Between neighbouring poles of a four-pole rotor, two field coils face each other at a right angle. At speed their sides try to bulge into the gap. This part braces them.

Measured from the rotor's axis, along the centre lines of the two poles:
- each coil's side lies 68.5 mm off its own pole's centre line, and is flat from 70.5 to 97.5 mm out;
- each pole shoe's underside is 98 mm out, and its edge lies 75 mm off its pole's centre line;
- the core is 250 mm long.

At 1500 rpm each coil side pushes sideways with about 2.4 kN. The part touches live windings, so it must insulate, and it must stand class H temperature (180 °C) and impregnating resin. Cooling air has to pass lengthwise through the gap. The year's need is 1,200.

Two faces at a right angle, with air between them, make an angle section. Pultruded glass-fibre profile insulates and comes in long bars. The common polyester grades soften well below 180 °C, so the order has to name a class H grade. The nearest usual angle has 30 mm legs, which won't go under the shoes: both are trimmed to the 29.5 mm worked out below, and the bar is sawn to 180 mm.

The corner sits where the two coil sides meet, 68.5 mm out along both poles. Each leg is 98 - 68.5 = 29.5 mm long. It lies flat on one coil, and its tip bears under that coil's own pole shoe. The shoe thus takes the push of the other coil. With a wall of 4 mm the tip ends 72.5 mm off the centre line, still under the shoe's edge at 75.

The tip carries 2,400 / (4 x 180) = 3.3 MPa. Bending is harder on it: if a coil presses evenly on its leg, the root sees about 55 MPa across the fibres. The bonded coil carries part of that itself, but the hot resin leaves little in hand, so a hot overspeed test has to confirm it.

Beyond the two legs the gap stays open for air.

The part in build123d (millimetres):

```python
"""Pole wedge."""

from functools import cache
from build123d import *

CORE_ZS = (205, 455)
CORE_L = CORE_ZS[1] - CORE_ZS[0]
POLE_W = 80
SHOE_UNDER = 98
COIL_EYE_R = 5
POLE_LINER = 0.5
DAMPER_T = 3
COIL_BUILD = 28
POLE_WEDGE_T = 4
POLE_WEDGE_L = 180
COIL_EYE = (POLE_W + 2 * POLE_LINER, CORE_L + 2 * (DAMPER_T + COIL_EYE_R))
COIL_SIDE, COIL_END = (size / 2 + COIL_BUILD for size in COIL_EYE)


def across(axis, at=0):
    """The sketch plane square to an axis; its coordinates are (y, z), (x, z) or (x, y)."""
    return {"X": Plane.YZ.offset(at), "Y": Plane.XZ.offset(-at), "Z": Plane.XY.offset(at)}[axis]


def outline(*corners):
    """A polygon of corners (u, v), or (u, v, radius) where they are rounded."""
    with BuildSketch() as sketch:
        Polygon(*(corner[:2] for corner in corners), align=None)
        for u, v, *radius in corners:
            if radius and radius[0]:
                fillet(sketch.vertices().sort_by_distance((u, v, 0))[0], radius[0])
    return sketch.sketch


def prism(sketch, axis, start, end, mode=Mode.ADD):
    """Extrudes a sketch along an axis, from start to end."""
    extrude(across(axis, start) * sketch, amount=end - start, dir=getattr(Axis, axis).direction, mode=mode)


@cache
def make_pole_wedge():
    """An angle that braces two coils' sides and bears under their pole shoes; air passes through it.

    The origin is its outer corner at mid-length, 68.5 out from the rotor's axis along both poles; z runs along that axis.
    """
    leg, wall = SHOE_UNDER - COIL_SIDE, POLE_WEDGE_T
    with BuildPart() as wedge:
        prism(outline((0, 0), (leg, 0), (leg, wall), (wall, wall), (wall, leg), (0, leg)), "Z", -POLE_WEDGE_L / 2, POLE_WEDGE_L / 2)
    return wedge.part


result = make_pole_wedge()
```
